Inside an underwater vehicle's 111 mm bore housing, one carrier holds the circuit boards above and the battery below, and leads their heat to the sea-cooled rear cap; two are made a year. Distances run ahead from the cap's inner face and from the housing's axis: the cap takes M4 screws 18 mm each side and 12 mm below, and has a skirt of 98 mm bore reaching 28 mm ahead; a bulkhead at 172 mm brings M3 screws 35 mm each side and 13 mm above; the boards stand on M3 posts at 77 and 159 mm, 27 mm each side, a relay has M3 screws at 24 and 58 mm, 18 mm to one side, a fuse holder at 26 and 58 mm, 18 mm to the other, and two 7.6 mm ties round the battery lie at 67 and 131 mm. Drawn out for service, the whole 1.4 kg hangs from the cap, its centre 99 mm ahead.

Heat and stiffness both point to aluminium sheet. 5052 bends without cracking, and at 3 mm it has enough thickness to tap M3 directly.

The panel is 100 mm wide, to suit the bore. That is too wide for the cap's skirt, so it stops 32 mm from the cap, and two 14 mm tabs run on through the skirt and bend down to the M4 screws. They also carry the rear screws of relay and fuse holder. Two 16 mm tabs at the front bend up to the bulkhead and are tapped M3.

Hanging from the cap, the tabs take 13.7 N x 99 mm = 1.36 N m. On their full 42 mm³ that is 32 MPa, and on the 28.5 mm³ left beside the M4 screw holes 48 MPa, well under yield. As a heat path they cost about 3 K per watt.

Four 4.2 mm holes take pressed-in standoffs. Notches 9 mm long and 2 mm deep in the edges keep the battery ties from sliding.

CAD program (CadQuery, mm):

```python
"""Tray. Carries the electronics above and the battery below, and leads their heat to the rear cap.
The origin is on the housing's axis, 112 mm ahead of the cap's inner face; x runs aft, and the panel's underside is z = 0."""

import cadquery as cq

SIDES = (-1, 1)  # port, starboard; the nose points to -x
CLEAR = {3: 3.4, 4: 4.5, 5: 5.5, 6: 6.6}  # ISO 273 clearance holes
HULL_NOSE = -96
HULL_L = 208
BULKHEAD_X = -60
TRAY_T, TRAY_BEND_R, TRAY_W, TRAY_X = 3, 3, 100, (-53, 80)
NOSE_TAB_Y, NOSE_TAB_W, NOSE_TAB_H, NOSE_SCREW_Z = 35, 16, 19, 13
TAIL_TAB_Y = 18
TAIL_TAB_W = 14
TAIL_TAB_H = 18
TAIL_SCREW_Z = -12
TIE_SPREAD = 32
TIE_NOTCH = (9, 2)
PACK_L = 136
PACK_X = -55
BOARD_X = -6
BOARD_HOLES = (82, 54)
STANDOFF_D = 4.2
RELAY_AT = (71, 18)
FUSE_AT = (70, -18)
RELAY_SCREW_X, FUSE_SCREW_X = (-17, 17), (-16, 16)
HULL_TAIL = HULL_NOSE + HULL_L
TIE_X = [PACK_X + PACK_L / 2 + way * TIE_SPREAD for way in SIDES]
STANDOFFS = [(BOARD_X + a * BOARD_HOLES[0] / 2, b * BOARD_HOLES[1] / 2) for a in SIDES for b in SIDES]
TRAY_TAPPED = [(at[0] + x, at[1]) for at, ears in ((RELAY_AT, RELAY_SCREW_X), (FUSE_AT, FUSE_SCREW_X)) for x in ears]


def bent_tab(points, y, width, thickness, radius):
    """A bent strip centred on y, from the sharp corners of its edge: the second is outside the bend, the fifth inside."""
    (outer_x, outer_z), (inner_x, inner_z) = points[1], points[4]
    return (
        cq.Workplane("XZ", origin=(0, y + width / 2, 0))
        .polyline(points)
        .close()
        .extrude(width)
        .edges(cq.selectors.NearestToPointSelector((outer_x, y, outer_z)))
        .fillet(radius + thickness)
        .edges(cq.selectors.NearestToPointSelector((inner_x, y, inner_z)))
        .fillet(radius)
    )


TAIL_SCREWS = [(side * TAIL_TAB_Y, TAIL_SCREW_Z) for side in SIDES]
NOSE_SCREWS = [(side * NOSE_TAB_Y, NOSE_SCREW_Z) for side in SIDES]
TIE_NOTCHES = [(x, side * TRAY_W / 2) for x in TIE_X for side in SIDES]

nose = [
    (TRAY_X[0], 0),
    (BULKHEAD_X, 0),
    (BULKHEAD_X, NOSE_TAB_H),
    (BULKHEAD_X + TRAY_T, NOSE_TAB_H),
    (BULKHEAD_X + TRAY_T, TRAY_T),
    (TRAY_X[0], TRAY_T),
]
tail = [
    (TRAY_X[1], TRAY_T),
    (HULL_TAIL, TRAY_T),
    (HULL_TAIL, -TAIL_TAB_H),
    (HULL_TAIL - TRAY_T, -TAIL_TAB_H),
    (HULL_TAIL - TRAY_T, 0),
    (TRAY_X[1], 0),
]

tray = (
    cq.Workplane("XY", origin=(sum(TRAY_X) / 2, 0, 0))
    .rect(TRAY_X[1] - TRAY_X[0], TRAY_W)
    .extrude(TRAY_T)
)
tray = tray.cut(cq.Workplane("XY").pushPoints(TIE_NOTCHES).rect(TIE_NOTCH[0], 2 * TIE_NOTCH[1]).extrude(TRAY_T))
for side in SIDES:
    tray = tray.union(bent_tab(nose, side * NOSE_TAB_Y, NOSE_TAB_W, TRAY_T, TRAY_BEND_R))
    tray = tray.union(bent_tab(tail, side * TAIL_TAB_Y, TAIL_TAB_W, TRAY_T, TRAY_BEND_R))
for x, screws, d in ((BULKHEAD_X, NOSE_SCREWS, 3), (HULL_TAIL - TRAY_T, TAIL_SCREWS, CLEAR[4])):
    tray = tray.cut(cq.Workplane("YZ", origin=(x, 0, 0)).pushPoints(screws).circle(d / 2).extrude(TRAY_T))
for places, d in ((STANDOFFS, STANDOFF_D), (TRAY_TAPPED, 3)):
    tray = tray.cut(cq.Workplane("XY").pushPoints(places).circle(d / 2).extrude(TRAY_T))

result = tray
```
